- Job: carry the battery under a 58 g quadcopter, and serve as its landing foot.
- Datum: craft's centre, frame underside (z = 0, up); nose toward -y.
- Pack: 44 long, 14.6 high, 13.6 wide, 17 g. It slides in from the rear by hand.
- Four 2 mm screws, 22 long, heads 3.6 x 1.4, stand 18.0 mm out on the x and y axes. Their tips must reach z = 14.1.
- Between holder and frame hangs a 30 mm square circuit board, turned 45 degrees, from z = -3.5 to -2.5, with 3 mm radius ears round the screws. Its 4.5 mm grommets must be squeezed to 5.7 high and carry nothing else.
- From below: a USB plug at the board's centre, a pin to a button at (13.6, 2.2), and four motor plugs, 12.8 mm out on the diagonals, which hang from the board to z = -8.3.
- Two 1.6 mm battery wires leave at the rear and need strain relief.
- Motors hang to z = -12.3 and must clear the floor.
- Load: 33 N from the pack in a nose-first stop.
- Yearly need: 100.

Two things rule the shape: 33 N from the pack, and a board that must not feel it. Four half-cup feet reach round the board's ears to the frame. The screws clamp them hard, so each grommet keeps its 5.7 mm and carries only the board.

Sintered PA12 gives in a crash, makes the latch spring and needs no supports under the bands.

The opening is 15 x 15 mm, which leaves 0.7 mm on each side of the pack for 1 mm foam pads, squeezed by a third. A 1.8 mm front strap stops it: 33 x 15 / 8 = 62 N mm at its hole. There the front screw's driver way cuts 0.38 mm into the strap's back, and the 1.42 mm left sees 26 MPa. A 1.4 mm strap, flush with the band, would keep 1.02 mm and see 50 MPa, more than the 48 MPa or so at which sintered PA12 breaks, so the strap stands 0.4 mm proud in front. At the rear a tongue 1 mm thick, 14 mm long to its lip, bends 2 mm to let the pack by, a strain of 1.5%.

The screw heads lie 1.3 mm inside the roof, clear of the pack. With the pack out, a 15 mm window admits the USB plug and a notch the pin. The wires are tied to a flanged tab. The floor lies 27 mm below the frame.

CAD program (build123d, mm):

```python
"""Battery holder. Carries the pack and is the landing foot. The stack screws draw its four feet hard against the frame, past the flight board's grommets.
Here z = 0 is the holder's underside, 27 below the frame's underside."""

import math
from build123d import *

STACK_PITCH = 25.5  # whoop board pattern, 25.5 x 25.5, M2
STACK_TURN = 45
POST_OUT = STACK_PITCH / math.sqrt(2)
FRONT_POST, LEFT_POST, REAR_POST, RIGHT_POST = POSTS = [(0, -POST_OUT), (POST_OUT, 0), (0, POST_OUT), (-POST_OUT, 0)]
PRINT_PLAY, LEAD_IN = 0.2, 0.3
FRAME_Z = 27
POST_HOLE = 2.4
BOARD_W = 30
BOARD_Z = 23.5
BOARD_EAR_R = 3
GROMMET_D, GROMMET_Z = 4.5, 21.3  # as squeezed between the battery holder and the frame
BOOT_BUTTON_AT, BOOT_WAY_D = (11.2, -8.1), 3
TIE_T = 0.8
HOLDER_W, HOLDER_H, HOLDER_WALL, HOLDER_SIDE = 18, 17.8, 1.4, 1.5
BAND_IN, BAND_OUT, STRAP_H, STRAP_T, STRAP_HOLE_D = 14, 21, 11.6, 1.8, 4.5
BAND_CORNER, BAND_MOUTH = 0.8, 0.6
SPINE_T, REAR_ROOF_T, ROOF_RING_D, GUSSET_IN, GUSSET_SLANT, USB_WINDOW_D = 2.3, 1.8, 19.4, 8, 55, 15
HOLDER_BOSS_D, HOLDER_SEAT_T, SCREW_WAY_D = 5.9, 2.2, 3.9
FOOT_R, FOOT_ARC, BOARD_CLEAR = 5, 190, 0.7
SHELF_FROM, LATCH_ROOT, LATCH_W, LATCH_T, LATCH_SLOT, LIP_H, LIP_LAND, LIP_RAMP = 7.5, 10.5, 7.4, 1, 0.6, 2, 1.2, 30
BATTERY = (13.6, 44, 14.6)
BATTERY_Y = HOLDER_WALL - BAND_OUT
XT30_Z = 19.1
TAB_W = 6.8
TAB_T = 2.6
TAB_FROM = 20
TAB_END = 27
TAB_FLANGE = 1.2
BOTTOM = (Align.CENTER, Align.CENTER, Align.MIN)
UPSIDE_DOWN = Rot(180, 0, 0)


def on_stack(u, v, z):
    """A point of the turned boards, in the craft's frame."""
    return Vector(u, v, z).rotate(Axis.Z, STACK_TURN)


inner_w, inner_h = HOLDER_W - 2 * HOLDER_SIDE, HOLDER_H - 2 * HOLDER_WALL
roof, boss, lip = HOLDER_H - HOLDER_WALL, HOLDER_BOSS_D / 2, BATTERY_Y + BATTERY[1] + PRINT_PLAY
with BuildPart() as foot:
    # A half cup that takes the grommet and reaches round the board's ear
    nest, wall, shelf = GROMMET_D / 2 + PRINT_PLAY, BOARD_EAR_R + BOARD_CLEAR, BOARD_Z - BOARD_CLEAR
    root = GROMMET_Z - HOLDER_SEAT_T / 2
    with BuildSketch(Plane.XZ.rotated((0, 0, -FOOT_ARC / 2))):
        Polygon((nest, root), (boss, root), (FOOT_R, root + FOOT_R - boss), (FOOT_R, FRAME_Z), (wall + LEAD_IN, FRAME_Z), (wall, FRAME_Z - LEAD_IN),
                (wall, shelf), (nest + LEAD_IN, shelf), (nest, shelf - LEAD_IN), align=None)
    revolve(axis=Axis.Z, revolution_arc=FOOT_ARC)
    with BuildSketch(Plane.XY.offset(shelf)), Locations((-POST_OUT, 0)):
        RectangleRounded(BOARD_W + 2 * BOARD_CLEAR, BOARD_W + 2 * BOARD_CLEAR, BOARD_EAR_R, rotation=STACK_TURN)
    extrude(amount=FRAME_Z - shelf, mode=Mode.SUBTRACT)
with BuildPart() as holder:
    # Two bands round the pack, their mouths to the rear. Their thick roofs take the pack's push in a crash
    for mouth, height in ((-BAND_IN, roof + SPINE_T), (BAND_OUT, roof + REAR_ROOF_T)):
        with BuildPart() as band:
            with BuildSketch(Plane.XZ.offset(-mouth)), Locations((0, HOLDER_H / 2)):
                with Locations((0, (height - HOLDER_H) / 2)):
                    RectangleRounded(HOLDER_W, height, HOLDER_WALL)
                RectangleRounded(inner_w, inner_h, BAND_CORNER, mode=Mode.SUBTRACT)
            extrude(amount=BAND_OUT - BAND_IN)
            chamfer(band.faces().sort_by(Axis.Y)[-1].inner_wires()[0].edges(), BAND_MOUTH)
    # Front strap: the pack's stop. It stands proud of the band, as the front screw's way cuts into its back
    with BuildSketch(Plane.XZ.offset(-BATTERY_Y)):
        with Locations((0, HOLDER_H / 2)):
            Rectangle(inner_w, STRAP_H)
            Circle(STRAP_HOLE_D / 2, mode=Mode.SUBTRACT)
    extrude(amount=STRAP_T)
    # Roof: a cross between the four posts with a window under the USB socket, and gussets to the bands
    with BuildSketch(Plane.XY.offset(roof)) as cross:
        Rectangle(HOLDER_BOSS_D, 2 * POST_OUT)
        SlotCenterToCenter(2 * POST_OUT, HOLDER_BOSS_D)
        Circle(ROOF_RING_D / 2)
        fillet(cross.vertices().filter_by(lambda v: math.isclose(math.hypot(v.X, v.Y), ROOF_RING_D / 2) and v.X * v.Y), SPINE_T)
    extrude(amount=SPINE_T)
    for end, thickness in ((-1, SPINE_T), (1, REAR_ROOF_T)):
        with BuildSketch(Plane.XY.offset(roof + BAND_MOUTH)), Locations((0, end * (BAND_IN + GUSSET_IN) / 2)):
            Trapezoid(HOLDER_W - 2 * HOLDER_WALL, BAND_IN - GUSSET_IN, GUSSET_SLANT, rotation=90 + end * 90)
        extrude(amount=thickness - BAND_MOUTH)
    Cylinder(USB_WINDOW_D / 2, GROMMET_Z, align=BOTTOM, mode=Mode.SUBTRACT)
    # A notch through which a pin reaches the flight board's boot button
    with Locations(on_stack(*BOOT_BUTTON_AT, roof)):
        Cylinder(BOOT_WAY_D / 2, SPINE_T, align=BOTTOM, mode=Mode.SUBTRACT)
    # Bosses and feet at the four posts
    with BuildSketch(Plane.XY.offset(HOLDER_H)), Locations(*POSTS):
        Circle(boss)
    extrude(amount=GROMMET_Z - HOLDER_H)
    with PolarLocations(POST_OUT, len(POSTS)):
        add(foot.part)
    # Tab to which the battery lead is tied; a flange keeps the tie on
    with Locations((0, TAB_FROM, XT30_Z)):
        Box(TAB_W, TAB_END - TAB_FROM, TAB_T, align=(Align.CENTER, Align.MIN, Align.CENTER))
    with Locations((0, TAB_END, XT30_Z)):
        Box(TAB_W, TAB_FLANGE, TAB_T + 2 * (TIE_T + PRINT_PLAY), align=(Align.CENTER, Align.MIN, Align.CENTER))
    # A shelf before the rear band keeps the pack level on its way in
    with Locations((0, SHELF_FROM)):
        Box(inner_w, BAND_IN - SHELF_FROM, HOLDER_WALL, align=(Align.CENTER, Align.MIN, Align.MIN))
    # Latch: a tongue cut free of the shelf. The pack presses its undercut lip down, and a finger on the ramp lets the pack out
    with Locations((0, LATCH_ROOT)):
        Box(LATCH_W + 2 * LATCH_SLOT, BAND_OUT - LATCH_ROOT, HOLDER_WALL, align=(Align.CENTER, Align.MIN, Align.MIN), mode=Mode.SUBTRACT)
    with BuildSketch(Plane.YZ):
        tip, under = lip + LIP_LAND + LIP_H / math.tan(math.radians(LIP_RAMP)), HOLDER_WALL - LATCH_T
        Polygon((LATCH_ROOT, under), (tip, under), (tip, HOLDER_WALL), (lip + LIP_LAND, HOLDER_WALL + LIP_H), (lip, HOLDER_WALL + LIP_H),
                (lip + LEAD_IN, HOLDER_WALL), (LATCH_ROOT, HOLDER_WALL), align=None)
    extrude(amount=LATCH_W / 2, both=True)
    # A straight way from below for each screw and its driver; the heads lie 1.3 inside the roof
    with Locations(*POSTS):
        Cylinder(SCREW_WAY_D / 2, GROMMET_Z - HOLDER_SEAT_T, align=BOTTOM, mode=Mode.SUBTRACT)
        with Locations(Location((0, 0, GROMMET_Z - HOLDER_SEAT_T)) * UPSIDE_DOWN):
            CounterSinkHole(POST_HOLE / 2, POST_HOLE / 2 + LEAD_IN / 2, HOLDER_SEAT_T, counter_sink_angle=90)

result = holder.part
```
